- White top cover of a robot's base, round the foot of its lamp column.
- Datum: column axis, at the cover's lower edge, 317 above the floor.
- Side covers below: outline 410 × 510, corner radius 100, top edge 0.5 below the datum.
- Column: 250 across, with trims to 253 and, at its head, sensor noses to 256.8, passing through the middle. The cover must lift off over it.
- A silicone seal, pressed in after the cover is on, fills the gap of 4 between cover and column.
- A support plate, 370 × 470, is bonded under the flat top, with its upper face at z 45. It bears a foot of 500 N, so the cover only passes that load on.
- Four M3 posts: (±85, -118) and (±116, 88).
- UV-C light at 254 nm falls on the top; wiped daily.
- No injection mould may be bought. 200 a year.

A shallow lid 48 mm high with no undercut suits thermoforming, and one raised tool is enough for 200 a year. ASA takes daylight UV better than ABS. How fast it ages under 254 nm still has to be tested.

The wall is 3 mm. It bears on the support plate across the flat top, so it needs no ribs of its own. The sides lean in by 3° to leave the tool, and an 18 mm radius round the top edge keeps the sheet from thinning at a sharp corner. It also leaves no ledge for dirt.

The column hole is routed to 258 mm after forming. That leaves 2.5 mm round the trims, but only 0.6 mm round the sensor noses, so the hole must not come out smaller. Once the seal is pulled out, the deck lifts off with the column standing, if it is kept level and centred.

Four countersunk holes take M3 screws flush with the top. They lie about 16 mm from the edge of the column hole, measured to their centres.

CAD program (FreeCAD, mm):

```python
"""Deck."""

import FreeCAD as App
import Part
from FreeCAD import Vector
from math import radians, tan

BODY_W, BODY_L, CORNER_R = 410, 510, 100
DECK_Z0, DECK_Z1, DECK_EDGE_R, DECK_WALL = 317, 365, 18, 3
DECK_DRAFT = 3  # the deck's sides lean in, to leave the forming tool
COLUMN_R = 125
DECK_HOLE_R = COLUMN_R + 4
TOP_POSTS = [(s * x, y) for x, y in ((116, 88), (138, -16)) for s in (-1, 1)] + [(0, 138)]  # posts under the support plate; the first two take deck screws
FRONT_POSTS = [(s * x, y) for x, y in ((85, -118), (138, -169.5), (80, -204.5)) for s in (-1, 1)]  # the same, further forward; again the first two take deck screws
DECK_SCREWS = FRONT_POSTS[:2] + TOP_POSTS[:2]
CLEAR = {3: 3.4, 4: 4.5, 5: 5.5, 6: 6.6, 8: 9}
SUNK_HEAD = 2.24  # x d, ISO 10642


def from_above(points, z):
    return [Vector(x, y, z) for x, y in points]


def plan(out, z):
    """The base's outline, so far outside the side covers."""
    x, y = BODY_W / 2 - CORNER_R, BODY_L / 2 - CORNER_R
    corners = [(x, y, 0), (-x, y, 90), (-x, -y, 180), (x, -y, 270)]
    arcs = [Part.makeCircle(CORNER_R + out, Vector(cx, cy, z), Vector(0, 0, 1), a, a + 90)
            for cx, cy, a in corners]
    edges = []
    for arc, following in zip(arcs, arcs[1:] + arcs[:1]):
        edges += [arc, Part.makeLine(arc.Vertexes[-1].Point, following.Vertexes[0].Point)]
    return Part.Wire(edges)


def countersinks(places, d, depth=10):
    """For ISO 10642 heads."""
    down = Vector(0, 0, -1)
    head_r = SUNK_HEAD * d / 2
    tools = []
    for p in places:
        tools.append(Part.makeCylinder(CLEAR[d] / 2, depth, p, down))
        tools.append(Part.makeCone(head_r, 0, head_r, p, down))
    return tools


def deck_form(inset, z0=0):
    """The deck's outer body, or the room in it, from z0 up."""
    top, slope = DECK_Z1 - DECK_Z0 - inset, tan(radians(DECK_DRAFT))
    form = Part.makeLoft([plan(-inset - z * slope, z) for z in (z0, top)], True, True)
    rim = [e for e in form.Edges if e.CenterOfMass.z > top - 0.01]
    return form.makeFillet(DECK_EDGE_R - inset, rim)


deck = deck_form(0).cut(deck_form(DECK_WALL, -1))
deck = deck.cut(Part.makeCylinder(DECK_HOLE_R, DECK_Z1 - DECK_Z0 + 2, Vector(0, 0, -1)))
for tool in countersinks(from_above(DECK_SCREWS, DECK_Z1 - DECK_Z0), 3):
    deck = deck.cut(tool)

result = deck
Part.show(result)
```
